Where wires leave the hollow middle of a robot joint, something must hold the bundle close to the joint's axis so that it twists in place and can't pull through. It mounts on a flat, turning flange face with two M3 threads, 6 mm deep, at 22 and 30 mm from the axis along one radius; the wire opening is 15.5 to 27 mm across and the bundle 4.8 to 8.2 mm thick. All of it must stay within 37 mm of the axis and 12 mm of the face, and hold a cable tie against a 50 N tug. One design serves all six joints of each arm, 6,000 a year.

The bundle has to sit near the axis while the screws are 22 mm out, so the bracket is a flat strip that reaches in over the opening and turns up. The upright face stands 3.5 mm from the axis. Either bundle tied against it is then centred within about 1 mm of the axis.

I use 2 mm S355. A 50 N tug bends the strip at the first screw hole with 50 × 22.6 / 5.73 = 197 MPa. Steel takes that easily, while soft aluminium sheet would be at its yield.

The upright is 7 mm wide and 10 mm high, with a 9 mm head that keeps the tie from slipping off. The foot is 12 mm wide and ends 34.5 mm from the axis, inside the 37 mm allowed.

It is laser cut, bent once at an inside radius equal to the sheet, tumbled so that no edge cuts the wires, and zinc plated.

The model, in build123d:

```python
"""Cable bracket."""

import functools
from build123d import *

CLEAR = {2: 2.4, 2.5: 2.9, 3: 3.4, 4: 4.5, 5: 5.5, 6: 6.6, 8: 9, 10: 11, 12: 13}
SHEET_T, TAB_W, TAB_H, TAB_OFF, TAB_ROOT = 2, 7, 10, 3.5, 9.5  # the sheet, and its tab that the harness is tied to
TAB_HEAD = (9, 2)
BRACKET_HOLES, BRACKET_END, BRACKET_W, BRACKET_SCREW = (22, 30), 34.5, 12, (3, 6)
DOWN = (Align.CENTER, Align.CENTER, Align.MAX)


def drill(face, spots, d, depth):
    """Holes into the face that looks along the z of the location."""
    with Locations(*[face * Pos(*spot) for spot in spots]):
        Cylinder(d / 2, depth, align=DOWN, mode=Mode.SUBTRACT)


@functools.cache
def tie_tab():
    """A strip that runs in along x, turns up beside the axis and ends in a wider head."""
    knee = TAB_OFF + 2 * SHEET_T
    with BuildPart() as tab:
        with BuildSketch(Plane.XZ):
            with BuildLine():
                Polyline((knee, 0), (TAB_ROOT, 0), (TAB_ROOT, SHEET_T), (knee, SHEET_T))
                CenterArc((knee, 2 * SHEET_T), SHEET_T, 180, 90)
                CenterArc((knee, 2 * SHEET_T), 2 * SHEET_T, 180, 90)
                Polyline((TAB_OFF + SHEET_T, 2 * SHEET_T), (TAB_OFF + SHEET_T, TAB_H), (TAB_OFF, TAB_H), (TAB_OFF, 2 * SHEET_T))
            make_face()
        extrude(amount=TAB_W / 2, both=True)
        with Locations((TAB_OFF + SHEET_T / 2, 0, TAB_H)):
            Box(SHEET_T, *TAB_HEAD, align=DOWN)
    return tab.part


with BuildPart() as bracket:
    add(tie_tab())
    with Locations((TAB_ROOT, 0, 0)):
        Box(BRACKET_END - TAB_ROOT, BRACKET_W, SHEET_T, align=(Align.MIN, Align.CENTER, Align.MIN))
    drill(Pos(0, 0, SHEET_T), [(x, 0) for x in BRACKET_HOLES], CLEAR[BRACKET_SCREW[0]], SHEET_T)

result = bracket.part
```
